Mains terminals and a switch sit in a box on the side of a sander's motor, and this part closes it. The box's rim is 80 x 104 mm with 10 mm corners and 2.5 mm walls, and it has four posts at 66 x 90 mm centres for 3.5 x 19 mm tapping screws with 6.6 mm heads, with a soft seal 1.4 mm thick between the two. It must resist fire from a loose terminal, keep out splinters and splashes to IP44, and give a flat, protected place for a rating label of 30 x 14 mm; 1,500 are wanted a year.

Live parts behind it call for an insulator that doesn't feed a flame, so the lid is flame-retardant ABS, grade V0. At 1,500 a year an injection mould pays, and it forms every feature in one shot.

The lid is a shallow tray, 8 mm deep, with the rim's outline. Walls and face are 2.5 mm thick, so they cool evenly, and the sides have 1 degree of draft. The outer edge is rounded at 2.5 mm.

Four solid posts run the full depth at the screw positions, so the screws press straight on the seal and don't bend the face. Their holes taper from 4.2 to 3.9 mm, which clears the 3.5 mm screws and releases the core pins. A recess of 32 x 16 mm, 0.4 mm deep, keeps the label's edges from being rubbed up.

The part in FreeCAD (millimetres):

```python
"""Box lid."""

import math

import FreeCAD as App
import Part
from FreeCAD import Vector

BOX_W = 80
BOX_H = 104
BOX_R = 10
LID_D = 8
BOX_WALL = 2.5
DRAFT = 1
BOX_POSTS = (66, 90)
POST_R = 4

POST_CENTRES = [
    Vector(sx * BOX_POSTS[0] / 2, sy * BOX_POSTS[1] / 2, 0)
    for sx in (-1, 1)
    for sy in (-1, 1)
]


def rounded_rect(width, height, radius, z):
    w, h = width / 2, height / 2
    x, y = w - radius, h - radius
    up = Vector(0, 0, 1)
    return Part.Wire([
        Part.makeLine(Vector(w, -y, z), Vector(w, y, z)),
        Part.makeCircle(radius, Vector(x, y, z), up, 0, 90),
        Part.makeLine(Vector(x, h, z), Vector(-x, h, z)),
        Part.makeCircle(radius, Vector(-x, y, z), up, 90, 180),
        Part.makeLine(Vector(-w, y, z), Vector(-w, -y, z)),
        Part.makeCircle(radius, Vector(-x, -y, z), up, 180, 270),
        Part.makeLine(Vector(-x, -h, z), Vector(x, -h, z)),
        Part.makeCircle(radius, Vector(x, -y, z), up, 270, 360),
    ])


def drafted_block(width, height, radius, depth):
    inset = depth * math.tan(math.radians(DRAFT))
    bottom = rounded_rect(width, height, radius, 0)
    top = rounded_rect(width - 2 * inset, height - 2 * inset, radius - inset, depth)
    return Part.makeLoft([bottom, top], True, True)


def top_edges(shape):
    return max(shape.Faces, key=lambda face: face.CenterOfMass.z).Edges


def box_body(depth):
    """The outside of the switch box or of its lid."""
    body = drafted_block(BOX_W, BOX_H, BOX_R, depth)
    return body.makeFillet(BOX_WALL, top_edges(body))


def box_room(depth):
    posts = []
    for centre in POST_CENTRES:
        post = Part.makeCone(
            POST_R, POST_R + depth * math.tan(math.radians(DRAFT)), depth
        )
        # turn the seam to the box corner, clear of the room
        post.rotate(
            Vector(0, 0, 0),
            Vector(0, 0, 1),
            math.degrees(math.atan2(centre.y, centre.x)),
        )
        post.translate(centre)
        posts.append(post)

    room = drafted_block(
        BOX_W - 2 * BOX_WALL,
        BOX_H - 2 * BOX_WALL,
        BOX_R - BOX_WALL,
        depth - BOX_WALL,
    ).cut(posts)

    def meets_wall(edge):
        c = edge.CenterOfMass
        return (
            1 < c.z < depth - BOX_WALL - 1
            and abs(c.x) > BOX_W / 2 - BOX_R + 1
            and abs(c.y) > BOX_H / 2 - BOX_R + 1
        )

    # where the posts meet the wall
    room = room.makeFillet(0.7, [edge for edge in room.Edges if meets_wall(edge)])
    return room.makeFillet(0.6, top_edges(room))


def lid_outside():
    # field for the rating label
    label = Part.makeBox(32, 16, 0.8, Vector(-6 - 32 / 2, 30 - 16 / 2, LID_D - 0.8 / 2))
    return box_body(LID_D).cut(label)


screw_holes = [Part.makeCone(2.1, 1.95, LID_D, centre) for centre in POST_CENTRES]

result = lid_outside().cut(box_room(LID_D)).cut(screw_holes)
Part.show(result)
```
